At the end of an 11.5 kV bus, a conductor leads the middle phase to a voltage transformer. It lies ahead of that transformer's fuse, so a short circuit can send 25 kA through it for 2 s. Datum: the axis of the last bus post, at the post's lower face; x along the bus, z up.

- The post takes two M10 screws, 36 mm apart on a diagonal at 45°. They also clamp the bus bar below the conductor.
- The transformer's terminal is an upright face, 32 mm square, at x 677, with an M10 thread at z −257.
- The transformer's fuse is drawn upward, centred at x 727, and must come out with the conductor in place.
- The neighbouring phases run 305 mm to each side and push with up to 2.6 N per mm of length in a fault.
- 40 a year, indoors in a ventilated house.

The transformer itself draws next to nothing; the fault sets the section. Copper bar 50.8 × 6.35 mm carries 25 000 / 323 = 77 A/mm² and warms by about 70 K in 2 s.

The route is level from the post, then one bend straight down to the terminal. The upright leg ends against the terminal's near face at x 677, so the space above the fuse stays free.

The bar lies flat, with its width across the run, and so meets the sideways push edge on. But a flat bar twists easily, so the upright leg gives the bend little hold against that push, and on the first post alone the level leg would stand out as a cantilever of 677 mm. Its own load would bring 2.6 × 677² / 2 = 596 N m, and half of the upright leg's, 334 N at the bend, another 226 N m: about 820 N m in all, or 300 MPa, where copper bar yields at 200 to 250 MPa.

The conductor therefore has two more holes at x 620, on the same diagonal, for a second post like the first. The house's designer is asked to hang that post there with its lower face at the same height, on a support that bears 820 / 0.62 = 1.3 kN sideways at that face and stays clear of the space above the fuse. The span of 620 mm then sees 2.6 × 620² / 8 = 125 N m, or 46 MPa. The post is 104 mm across and ends at x 672, short of the upright leg's face, so the fuse still comes out. Without the second post the conductor bends for good in a full fault, so the bus isn't made live before it is in.

It is bent flatwise round an inside radius of 8 mm, from bar with rounded edges, and pierced with 11 mm holes: two on the diagonal for each post, one for the terminal. Tin plating keeps the bolted joints from oxidising.

The model, in FreeCAD:

```python
"""Transformer link B. The last bus post's axis and lower face lie at x 4793, y 0, z 2100."""

import math
import FreeCAD as App
import Part
from FreeCAD import Vector

BAR_W, BAR_T, BAR_EDGE, BAR_BEND = 50.8, 6.35, 1.5, 8  # copper bar for 600 A, the radius of its edges and of its bends
SWITCH_BAY, BAY, METER_BAY, FEEDERS = 680, 914, 508, 5
BAY_LINES = [SWITCH_BAY + BAY * i for i in range(FEEDERS + 1)]
BAY_X = [x + BAY / 2 for x in BAY_LINES[:-1]]
LENGTH = BAY_LINES[-1] + METER_BAY
PHASE_PITCH = 230
PHASE_X = [PHASE_PITCH * k for k in (-1, 0, 1)]
POST_H = 160
CAP_PITCH = 36
CAP_DIAGONAL = CAP_PITCH / 2 * math.sin(math.radians(45))
BUS_CHANNEL_Z = 2260
BUS_TOP = BUS_CHANNEL_Z - POST_H
BUS_Z = BUS_TOP - BAR_T
BAR_END = 22
VT_X = LENGTH - 238
VT_Z = 1500
VT_TERMINAL = (-50, 343)
SECOND_POST_X = BAY_X[-1] + 620  # holds the bar against a fault's sideways push, as near the bend as the post's face lies flat
X, Y, Z = Vector(1, 0, 0), Vector(0, 1, 0), Vector(0, 0, 1)


def holes(d, points, way, depth):
    return [Part.makeCylinder(d / 2, depth, Vector(*p), way) for p in points]


def bar_section(x, z):
    """Round-edged section of the bar, square to x."""
    w, t = BAR_W / 2, BAR_T / 2
    wi, ti = w - BAR_EDGE, t - BAR_EDGE
    m = BAR_EDGE * math.sqrt(0.5)

    def p(y, dz):
        return Vector(x, y, z + dz)

    edges = [
        Part.LineSegment(p(-wi, -t), p(wi, -t)),
        Part.Arc(p(wi, -t), p(wi + m, -ti - m), p(w, -ti)),
        Part.LineSegment(p(w, -ti), p(w, ti)),
        Part.Arc(p(w, ti), p(wi + m, ti + m), p(wi, t)),
        Part.LineSegment(p(wi, t), p(-wi, t)),
        Part.Arc(p(-wi, t), p(-wi - m, ti + m), p(-w, ti)),
        Part.LineSegment(p(-w, ti), p(-w, -ti)),
        Part.Arc(p(-w, -ti), p(-wi - m, -ti - m), p(-wi, -t)),
    ]
    return Part.Face(Part.Wire([e.toShape() for e in edges]))


def bent_bar(points):
    """Round-edged copper bar, bent flatwise along a centre line that runs along x, then down."""
    (start_x, high), (knee, _), (_, low) = points
    radius = BAR_BEND + BAR_T / 2
    centre = Vector(knee - radius, 0, high - radius)
    section = bar_section(centre.x, high)
    level = section.extrude(Vector(start_x - centre.x, 0, 0))
    bend = section.revolve(centre, Y, 90)
    drop = section.rotated(centre, Y, 90).extrude(Vector(0, 0, low - centre.z))
    return level.fuse([bend, drop]).removeSplitter()


def tap_holes(x, y, z):
    """Two bolts on the diagonal of a crossing of bars."""
    return [(x + s * CAP_DIAGONAL, y + s * CAP_DIAGONAL, z) for s in (-1, 1)]


def transformer_line(phase):
    """From the last post of the bus down beside the transformer's fuse well."""
    high, knee = BUS_TOP - BAR_T / 2, VT_X + VT_TERMINAL[0] - BAR_T / 2
    return [(BAY_X[-1] + PHASE_X[phase] - BAR_W / 2, high), (knee, high), (knee, VT_Z + VT_TERMINAL[1] - BAR_END)]


phase = 1

link = bent_bar(transformer_line(phase))
link = link.cut(
    holes(11, tap_holes(BAY_X[-1] + PHASE_X[phase], 0, BUS_Z), Z, BAR_T)
    + holes(11, tap_holes(SECOND_POST_X, 0, BUS_Z), Z, BAR_T)
    + holes(11, [(VT_X + VT_TERMINAL[0], 0, VT_Z + VT_TERMINAL[1])], -X, BAR_T)
)

result = link
Part.show(result)
```
